- Seat for a round workpiece on a rotating hub, which is then tilted until the part lies on its side.
- Datum: the hub's flange face, 64 mm across.
- Hub: spigot 25.9 mm across and 14 mm high; three M4 threads on a 20 mm radius at 60, 180 and 300 degrees; a 4 mm locating pin on a 24 mm radius at 90 degrees, 22 mm high.
- Workpiece: up to 1 kg, finished surface, with a foot that fits a 58 mm bore. Its 4.1 mm hole takes 5 mm of the pin.
- A driver nose 6.5 mm across comes in from the side, its axis 15 mm or more above the foot.
- Loads: a clamp presses the part down with 145 N, and the driver pushes sideways with 93 N, up to 35 mm above the foot.
- Changed when worn; 240 a year as first fit.

The part has a finished surface and is loaded by hand all day, so its seat should wear before the part does. I turn the nest from acetal rod. The clamp's 145 N spreads over about 2,280 mm² of floor, less than 0.1 MPa.

The pin stands 22 mm high and must enter the part by 5 mm, so the floor lies 17 mm above the flange. The pocket is 58 mm across and 6 mm deep, with a chamfered mouth to lead the part in. Its rim ends well below the driver's nose, which reaches down to 11.75 mm above the foot.

A 26 mm socket centres the nest on the spigot. It is 0.5 mm deeper than the spigot, so the nest bears on the flange. The pin passes right through and aligns both nest and part.

Three M4 screws hold it. Their heads lie 2 mm below the floor, so the part never touches steel there, and a worn nest lifts off from above.

CAD program (CadQuery, mm):

```python
"""Nest. The hub's flange face lies at z = -6, and the part's foot at z = 11."""

import cadquery as cq

CLEARANCE = {3: 3.4, 4: 4.5, 5: 5.5, 6: 6.6}
COUNTERBORE = {3: 6.5, 4: 8, 5: 9.5, 6: 11}
LEAD_IN = 0.5
DOWEL_PLAY = 0.02

NEST_D = 68
NEST_Z = (-6, 17)
NEST_POCKET = (58, 6)
NEST_HOLE = 16
HUB_SPIGOT = 26
HUB_TOP = 8
NEST_KEY = (0, 24)  # it clocks the nest, and the part by a 4.1 hole, to 0.2 degrees

(low, high), rim, pocket, socket = NEST_Z, NEST_D / 2, NEST_POCKET[0] / 2, HUB_SPIGOT / 2
floor = high - NEST_POCKET[1]

nest = (
    cq.Workplane("XZ")
    .polyline([
        (socket, low + LEAD_IN), (socket + LEAD_IN, low), (rim, low), (rim, high - 1), (rim - 1, high), (pocket + 1, high), (pocket, high - 1),
        (pocket, floor), (NEST_HOLE / 2, floor), (NEST_HOLE / 2, HUB_TOP + 0.5), (socket, HUB_TOP + 0.5),
    ])
    .close()
    .revolve(360, (0, 0, 0), (0, 1, 0))
)

nest = (
    nest.copyWorkplane(cq.Workplane("XY", origin=(0, 0, floor)))
    .polarArray(20, 60, 360, 3)
    .cboreHole(CLEARANCE[4], COUNTERBORE[4], 6)
)

nest = (
    nest.copyWorkplane(cq.Workplane("XY", origin=(0, 0, floor)))
    .pushPoints([NEST_KEY])
    .hole(4 + DOWEL_PLAY)
)

result = nest
```
